- Stiffens the inside of a wall lamp's drawn cover plate and carries its electrical fittings.
- Cover plate: 1.2 mm steel, 122.6 mm inside diameter, inside corner radius 2.8. This part is joined flat against its floor.
- Datum: the centre, x across and y up.
- Two posts with 10 mm plain roots pass through at y = +30 and -30, each under an 18 mm lock washer and a nut. They locate here.
- M3 studs at (6, 16), (6, -16) and (-23, -16); an M4 earth stud at (-20, 20). All are pressed in.
- Load: a pull on the lamp draws one post out and pushes the other in, with 365 N each.
- Dry indoor use; 20,000 a year.

Thin drawn sheet would dish under two opposite forces of 365 N, so this plate adds 2 mm of steel behind both posts. It is soft sheet steel, stamped in one die with all its holes, which keeps posts and studs in register. It can be spot welded to the cover.

The outline is 60 x 104 mm. That leaves 13 mm beyond each lock washer at the ends, with room for a weld in every corner. The corners have a radius of 14 because the cover's flat floor is only 117 mm across: square corners would reach 120 and ride up on its radius.

The post holes are 10.1 mm, 0.1 over the posts' roots, so this plate sets their spacing. The stud holes are 3 and 4 mm.

CAD program (CadQuery, mm):

```python
"""Backing plate."""

import cadquery as cq

BACK_W, BACK_L, BACK_T, BACK_R, STAND_HOLE = 60, 104, 2, 14, 10.1
BLOCK_X = 6
BLOCK_STUD = 16
GRIP_X = -15
GRIP_Y = -16
GRIP_STUD = 8
EARTH_AT = (-20, 20)
STUDS = [((BLOCK_X, -BLOCK_STUD), 3), ((BLOCK_X, BLOCK_STUD), 3), ((GRIP_X - GRIP_STUD, GRIP_Y), 3), (EARTH_AT, 4)]
STAND_Y = 30

plate = (
    cq.Workplane("XY")
    .box(BACK_W, BACK_L, BACK_T, centered=(True, True, False))
    .edges("|Z")
    .fillet(BACK_R)
)
plate = (
    plate.cut(
        cq.Workplane("XY")
        .pushPoints([(0, STAND_Y), (0, -STAND_Y)])
        .circle(STAND_HOLE / 2)
        .extrude(BACK_T)
    )
)
for at, d in STUDS:
    plate = plate.cut(cq.Workplane("XY").center(*at).circle(d / 2).extrude(BACK_T))

result = plate
```
